This is the hub of a small six-rotor aircraft; one is needed. From a datum on its centre line, x aft, six arms start at (-6, ±19), (6, ±13.5) and (16.5, ±12.5) mm and run out at 129, 64 and 18 degrees, falling 6.5 degrees. M3 screws square to the arms pass or enter the plate 40 mm along each, and also 5 mm along the first two pairs and 106 mm along the last. Wedges hold each arm's underside 1.4 mm above the plate at the outermost of these screws. Their keys, 10 x 4 x 1.4 mm, sit 15, 15 and 81 mm along, and from below 28.8 mm along the first pair. Vertical M3 screws stand at (23.5, ±30) and (119.5, ±30), and 10 and 34 mm along the last arms. A flight board with M3 holes on a 30.5 mm square sits at x = 86. The power distribution strip needs two M3 standoffs, at (-1.5, 0) and (61.5, 0), and a cable tie 2.5 mm wide holds the battery leads through (121, ±4.6). Two 12 mm straps carry 6 N below, centred on x = 64; each motor lifts 3 N.

The plate has to place many screws and slots accurately, stay light and not conduct under the flight board. I rout it from 1.6 mm glass-epoxy, which needs no tooling for a single piece.

The outline follows the arms: 171 mm long, 113 mm wide at the front and waisted between the arms. Holes for the arm screws and the vertical screws are 3.4 mm. A screw leaning 6.5 degrees shifts only 0.18 mm through the thickness, so a plain vertical hole clears it.

Key slots are 0.2 mm larger than the keys, and the 1.4 mm keys stay within the plate. The strap slots are 14 x 3 mm, at x = 42 and 86, each 22 mm from the load's centre. A 24 mm hole inside the flight board's square lets cables through. Five more pairs of round holes, 2 to 16 mm across, lie where no fitting needs the material. Two 3.2 mm holes on the centre line and two of 3 mm near the rear edge complete it.

The model, in FreeCAD:

```python
"""Centre plate."""

import math

import FreeCAD as App
import Part
from FreeCAD import Vector

FLIP = App.Placement(Vector(0, 0, 0), App.Rotation(Vector(0, 1, 0), 180))
M3_CLEAR = 3.2
PLATE_Z, PLATE_T, PLATE_CLEAR = 66, 1.6, 3.4
PLATE_TOP = PLATE_Z + PLATE_T
PLATE_FRONT = [(-43, 39, 1), (-37, 45, 2), (-37, 54, 4), (-28, 57, 4), (-12, 48, 20), (6, 47, 20)]
PLATE_REAR = [(20, 57, 4), (31, 54, 4), (37, 27, 8), (58, 30, 10), (113, 51, 4), (122, 51, 4), (128, 28, 5)]
FRONT_HOLES = [(-25, 20, 16), (2, 30, 10), (-38.5, 40, 2)]  # (x, y, d), on both sides
REAR_HOLES = [(59, 12, 12), (101, 27, 12)]
DECK_X, DECK_PITCH, DECK_HOLE = 86, 30.5, 24  # the usual 30.5 square of flight boards, round a cable hole
STANDOFF_X = 30  # the middle between two holes for the strip's standoffs
STRAP_SLOTS, STRAP_L, STRAP_W = [(42, 8), (DECK_X, 22)], 14, 3
ARM_SLOPE = 6.5
ROOT_SCREW = 5
OUTER_SCREW = 40
TAIL_SCREW = 106
WEDGE_T = 1.4
KEY_L = 10
KEY_W = 4
KEY_PLAY = 0.2
KEY_BEFORE = 25
ANCHOR_XS = (10, 34)  # steel screws that hold the long wedge to the plate


class Arm:
    def __init__(self, x, y, angle, screws):
        self.x = x
        self.y = y
        self.angle = angle
        self.screws = screws  # steel at the root, the others nylon


SHORT = Arm(-6, 19, 129, (ROOT_SCREW, OUTER_SCREW))
MIDDLE = Arm(6, 13.5, 64, (ROOT_SCREW, OUTER_SCREW))
LONG = Arm(16.5, 12.5, 18, (ROOT_SCREW, OUTER_SCREW, TAIL_SCREW))
LEFT, RIGHT = -1, 1
SIDES = (LEFT, RIGHT)
RING = [(SHORT, LEFT), (MIDDLE, LEFT), (LONG, LEFT), (LONG, RIGHT), (MIDDLE, RIGHT), (SHORT, RIGHT)]
STRUT_T, STRUT_X = 2, (12, 108)
GEAR_SCREW_X, GEAR_SCREW_Y = 9.5, 30  # the landing gear's steel screws; x counts from the rear face of its strut
STRIP_HOLE_PITCH = 63
TIE_X = 121
TIE_Y = 4.6
TIE_HOLE = 3


def pos(x, y, z=0):
    return App.Placement(Vector(x, y, z), App.Rotation())


def root_height(arm):
    """From the plate to the underside of an arm's root."""
    return WEDGE_T + arm.screws[-1] * math.sin(math.radians(ARM_SLOPE))


def wedge_place(arm, side):
    """On the plate, under an arm's root, x toward its tip."""
    return App.Placement(Vector(arm.x, side * arm.y, PLATE_TOP), App.Rotation(Vector(0, 0, 1), side * arm.angle))


def wedge_top(arm):
    return App.Placement(Vector(0, 0, root_height(arm)), App.Rotation(Vector(0, 1, 0), ARM_SLOPE))


def arm_place(arm, side):
    """The middle of the underside of an arm's root, x along the tube."""
    return wedge_place(arm, side) * wedge_top(arm)


def screw_place(arm, side, screw, z):
    """Where an arm screw's axis passes the height z."""
    under_arm = arm_place(arm, side) * pos(screw, 0)
    return under_arm * pos(0, 0, (z - under_arm.Base.z) / math.cos(math.radians(ARM_SLOPE)))


def rounded_outline(half):
    """A face mirrored about the x axis, from the corners (x, y, radius) of one half."""
    corners = [(x, -y, r) for x, y, r in half] + half[::-1]
    points = [Vector(x, y, 0) for x, y, _ in corners]
    arcs = []
    for i, (_, _, r) in enumerate(corners):
        p = points[i]
        u = (points[i - 1] - p).normalize()
        v = (points[(i + 1) % len(points)] - p).normalize()
        half_angle = u.getAngle(v) / 2
        t = r / math.tan(half_angle)
        middle = p + (u + v).normalize() * (r / math.sin(half_angle) - r)
        arcs.append((p + u * t, middle, p + v * t))
    edges = []
    for i, (start, middle, end) in enumerate(arcs):
        edges.append(Part.LineSegment(arcs[i - 1][2], start).toShape())
        edges.append(Part.Arc(start, middle, end).toShape())
    return Part.Face(Part.Wire(edges))


def under_wedge_place(side):
    """Under each short arm a second wedge lies turned about, so that its face is parallel to the arm."""
    middle = screw_place(SHORT, side, sum(SHORT.screws) / 2, PLATE_Z + PLATE_T / 2).Base
    x = wedge_place(SHORT, side).inverse().multVec(middle).x
    return wedge_place(SHORT, side) * pos(2 * x, 0, -PLATE_T) * FLIP


def gear_screws(strut_x):
    return [(strut_x + STRUT_T + GEAR_SCREW_X, side * GEAR_SCREW_Y) for side in SIDES]


def anchor_screws(x):
    places = [wedge_place(LONG, side).multVec(Vector(x, 0, 0)) for side in SIDES]
    return [(p.x, p.y) for p in places]


def tie_holes():
    return [(TIE_X, side * TIE_Y) for side in SIDES]


def plate_screws():
    """(x, y) of every screw that passes the plate, half way through it; a long arm's root screw ends in its wedge."""
    places = [screw_place(arm, side, s, PLATE_Z + PLATE_T / 2).Base for arm, side in RING for s in arm.screws if (arm, s) != (LONG, ROOT_SCREW)]
    return [(p.x, p.y) for p in places] + [at for x in STRUT_X for at in gear_screws(x)] + [at for x in ANCHOR_XS for at in anchor_screws(x)]


def key_x(arm):
    return arm.screws[-1] - KEY_BEFORE


def key_slots():
    upper = [pos(0, 0, -PLATE_TOP) * wedge_place(arm, side) * pos(key_x(arm), 0) for arm, side in RING]
    return upper + [pos(0, 0, -PLATE_Z) * under_wedge_place(side) * pos(key_x(SHORT), 0) * FLIP for side in SIDES]


def hole(x, y, d):
    return Part.makeCylinder(d / 2, PLATE_T + 2, Vector(x, y, -1))


def slot(place, length, width):
    """A cutter with round ends, length overall along the x of its place."""
    r = width / 2
    a = length / 2 - r
    wire = Part.Wire([
        Part.LineSegment(Vector(-a, -r, -1), Vector(a, -r, -1)).toShape(),
        Part.Arc(Vector(a, -r, -1), Vector(a + r, 0, -1), Vector(a, r, -1)).toShape(),
        Part.LineSegment(Vector(a, r, -1), Vector(-a, r, -1)).toShape(),
        Part.Arc(Vector(-a, r, -1), Vector(-a - r, 0, -1), Vector(-a, -r, -1)).toShape(),
    ])
    return Part.Face(wire).extrude(Vector(0, 0, PLATE_T + 2)).transformed(place.toMatrix())


plate = rounded_outline(PLATE_FRONT + PLATE_REAR).extrude(Vector(0, 0, PLATE_T))

cutters = [hole(x, side * y, d) for x, y, d in FRONT_HOLES + REAR_HOLES for side in SIDES]
cutters += [hole(x, y, PLATE_CLEAR) for x, y in plate_screws()]
cutters += [hole(x, y, TIE_HOLE) for x, y in tie_holes()]
cutters.append(hole(DECK_X, 0, DECK_HOLE))
cutters += [hole(DECK_X + i * DECK_PITCH / 2, j * DECK_PITCH / 2, M3_CLEAR) for i in (-1, 1) for j in (-1, 1)]
cutters += [hole(STANDOFF_X + i * STRIP_HOLE_PITCH / 2, 0, M3_CLEAR) for i in (-1, 1)]
cutters += [slot(pos(x, side * y), STRAP_L, STRAP_W) for x, y in STRAP_SLOTS for side in SIDES]
cutters += [slot(place, KEY_L + KEY_PLAY, KEY_W + KEY_PLAY) for place in key_slots()]

result = plate.cut(cutters)
Part.show(result)
```
